An electrical cabinet of about 9 kg hangs on the side of a crane's head, held at its corners by four M6 studs. Behind it, screw heads stand 8 mm out from the head's plate, and a 3 mm lead has to pass. Four of these parts, one on each stud, hold the cabinet's back, of 1.5 mm sheet, clear of all that while the studs are tightened. Indoors; 160 a year.

The tallest thing behind the cabinet is an 8 mm screw head. A length of 12 mm clears it by 4 mm, which also lets the 3 mm lead pass over a head. More would only move the cabinet's weight further out on its studs.

A plain ring does the job. Its 6.6 mm bore slips over an M6 stud, with chamfered edges so that it starts easily. The outside is 14 mm, which leaves 100 mm² of bearing face inside the chamfers. A stud pulled to 5 kN then presses on the thin sheet with about 50 MPa, too little to dent it.

It is turned from free-cutting steel bar and parted off, since nothing is welded to it and short chips suit small work. Steel also doesn't creep under the studs as a plastic spacer would. Zinc plating protects it.

CAD program (build123d, mm):

```python
"""Cabinet spacer."""

from functools import cache
from build123d import *

CLEAR = {4: 4.5, 5: 5.5, 6: 6.6, 8: 9, 10: 11, 12: 14, 16: 18}  # clearance holes; up to M10 they are ISO 273 medium
LEAD_IN = 0.5
SPACER_D = 26
SPACER_BORE = 20.1
CABINET_GAP = 12


def outline(*corners):
    """A polygon; a corner (x, y, r) is rounded."""
    with BuildSketch() as shape:
        with BuildLine():
            Polyline(*[corner[:2] for corner in corners], close=True)
        make_face()
        for x, y, r in (corner for corner in corners if len(corner) == 3):
            fillet(shape.vertices().sort_by_distance((x, y, 0))[0], r)
    face = shape.face()
    return face if face.normal_at().Z > 0 else -face


def half_section(*corners):
    """Half the section of a round piece, through corners (d, z); a corner (d, z, c) is chamfered."""
    points = [Vector(corner[0] / 2, corner[1]) for corner in corners]
    path = []
    for corner, before, point, after in zip(corners, points[-1:] + points[:-1], points, points[1:] + points[:1]):
        path += [point + (other - point).normalized() * corner[2] for other in (before, after)] if len(corner) == 3 else [point]
    return Plane.XZ * outline(*[(point.X, point.Y) for point in path])


def ring_section(bore, d, length, edge=LEAD_IN):
    return half_section((bore, 0, edge), (d, 0, edge), (d, length, edge), (bore, length, edge))


def spacer(length, bore=SPACER_BORE, d=SPACER_D):
    with BuildPart() as ring:
        revolve(ring_section(bore, d, length, 0.3), Axis.Z)
    return ring.part


@cache
def make_cabinet_spacer():
    return spacer(CABINET_GAP, CLEAR[6], 14)


result = make_cabinet_spacer()
```
